The last turn of a robot's wrist is driven by a small bevel pinion on a fixed upright axle. Your gear sits on that pinion's neck and turns it.

Zero is the shoulder below the neck, and heights go up. The neck is 12.02 mm in diameter and 8 mm long, with a solid key 3 mm wide that reaches 7.2 mm from the axis. At 8 mm lies a shim ring, 18 mm across, and at 8.5 mm a fixed steel plate. Bevel gear thrust pushes the pair up against that shim. The driving gear is 30 mm away, has 20 teeth of module 1.5, and its teeth span from 1 mm below zero to 8 mm above. The pocket's wall is 18 mm from your axis.

Speed is equal on both shafts. Peak torque is 15 N m, either way, in grease. We build 1,500 wrists a year.

Equal speed calls for 20 teeth of module 1.5, which leaves 1.5 mm between the tips and the pocket's wall. The free choices are how the gear meets the neck and the shim.

It is 8 mm long, the full neck, so that its upper face can take the thrust on the shim. The teeth stop at 7.5 mm. Only a 20 mm hub rises the last half millimetre, so the rim stays 1 mm off the steel plate.

At peak the 7.5 mm face carries 1,000 N: about 280 MPa in bending and 1,400 MPa of contact pressure. That needs hardened flanks, so it is 16MnCr5, hobbed and case-hardened. The hard end face also suits the rubbing on the shim.

The 12 mm bore is ground for a light press on the neck, and a broached keyway takes the torque. It leaves 5.6 mm of steel below the tooth roots. Teeth thinned by 0.05 mm absorb hardening distortion without much play at the tool.

The model, in build123d:

```python
"""Idler gear."""

import math
from typing import NamedTuple
from build123d import *

J1_PINION, J1_WHEEL = (1.5, 32), (1.5, 108)
MOTOR_PINION, J4_WHEEL, WRIST_WHEEL, TRANSFER = (1, 18), (1, 42), (1, 27), (1.5, 20)
BACKLASH, TRANSFER_BACKLASH = 0.04, 0.05  # off each gear, for flanks that are hobbed and case-hardened
TRANSFER_Z = 35
CROSS_BEARINGS_Z = (48, 56, 64)
SPLINES, SPLINE_ROOT, SPLINE_D, SPLINE_WIDTH = 6, 8.5, 10, 2.5  # straight-sided, to SAE J499 fit 6B; centred on the root
WHEEL_Z = -21
THREAD_Z = -8


class Motor(NamedTuple):
    """A servo motor; z = 0 is its flange, the shaft points up."""
    side: float
    flange: float
    pilot: float
    circle: float
    stator: float
    brake: float
    encoder: float
    cap: float
    shaft: float
    shaft_length: float
    key: float


LARGE = Motor(130, 12, 110, 145, 110, 38, 34, 80, 19, 38, 6)


def polar(radius, angle, about=(0, 0)):
    return about[0] + radius * math.cos(math.radians(angle)), about[1] + radius * math.sin(math.radians(angle))


Z = Vector(0, 0, 1)
UP = (Align.CENTER, Align.CENTER, Align.MIN)
CUT = Mode.SUBTRACT


def at_z(z):
    return Plane.XY.offset(z)


def rod(d, plane, depth, centre=(0, 0), draft=0, mode=Mode.ADD):
    """A round boss or bore from a plane."""
    with Locations(plane.location * Pos(*centre) * Rot(180 * (depth < 0), 0, 0)):
        if draft:
            return Cone(d / 2, d / 2 - abs(depth) * math.tan(math.radians(draft)), abs(depth), align=UP, mode=mode)
        return Cylinder(d / 2, abs(depth), align=UP, mode=mode)


def teeth(module, count, backlash):
    """An involute spur gear's outline, 20 degrees, with a tooth on the x axis."""
    pitch = module * count / 2
    base, tip, root = pitch * math.cos(math.radians(20)), pitch + module, pitch - 1.25 * module

    def involute(r):
        angle = math.acos(min(base / r, 1))
        return math.tan(angle) - angle

    def half(r):
        return math.degrees((math.pi * module / 2 - backlash) / (2 * pitch) + involute(pitch) - involute(r))

    radii, step = (max(base, root), (max(base, root) + tip) / 2, tip), 360 / count
    with BuildLine() as tooth:
        for way in (-1, 1):
            ThreePointArc([polar(r, way * half(r)) for r in radii])
            if root < base:
                Line(polar(root, way * half(root)), polar(base, way * half(base)))
        ThreePointArc(polar(tip, -half(tip)), polar(tip, 0), polar(tip, half(tip)))
        Line(polar(root, half(root)), polar(root, step - half(root)))
    return Face(Wire.combine([edge.rotate(Axis.Z, k * step) for k in range(count) for edge in tooth.edges()], 1e-6)[0])


class Gear(NamedTuple):
    """A spur gear: teeth from z = 0, then its hub."""
    teeth: tuple
    width: float
    hub: float
    length: float
    bore: float
    key: float
    key_top: float
    backlash: float = BACKLASH
    keyways: int = 1


GEARS = {
    "J1 centre gear": Gear(J1_WHEEL, 13, 90, 14, 68, 6, 37),
    "J1 pinion": Gear(J1_PINION, 15, 32, 30, LARGE.shaft, LARGE.key, 12.3),
    "Motor pinion": Gear(MOTOR_PINION, 10, 13, 14, 8, 2, 5),
    "J4 wheel": Gear(J4_WHEEL, 9, 13, THREAD_Z - WHEEL_Z, 8, 2, 5),
    "Wrist wheel": Gear(WRIST_WHEEL, 9, 13, THREAD_Z - WHEEL_Z, 8, 2, 5),
    "Transfer gear": Gear(TRANSFER, 9, 15.5, CROSS_BEARINGS_Z[0] - TRANSFER_Z, SPLINE_ROOT, SPLINE_WIDTH, SPLINE_D / 2, TRANSFER_BACKLASH, SPLINES),
    "Idler gear": Gear(TRANSFER, 7.5, 20, 8, 12, 3, 7.4, TRANSFER_BACKLASH),
}
piece = "Idler gear"

gear = GEARS[piece]
with BuildPart() as part:
    extrude(teeth(*gear.teeth, gear.backlash), gear.width, dir=Z)
    rod(gear.hub, at_z(0), gear.length)
    rod(gear.bore, at_z(0), gear.length, mode=CUT)
    for z, way in ((0, 1), (gear.length, -1)):
        rod(gear.bore + 0.6, at_z(z), 0.3 * way, draft=45, mode=CUT)
    with PolarLocations(gear.key_top / 2, gear.keyways):
        Box(gear.key_top, gear.key, gear.length, align=UP, mode=CUT)

result = part.part
```
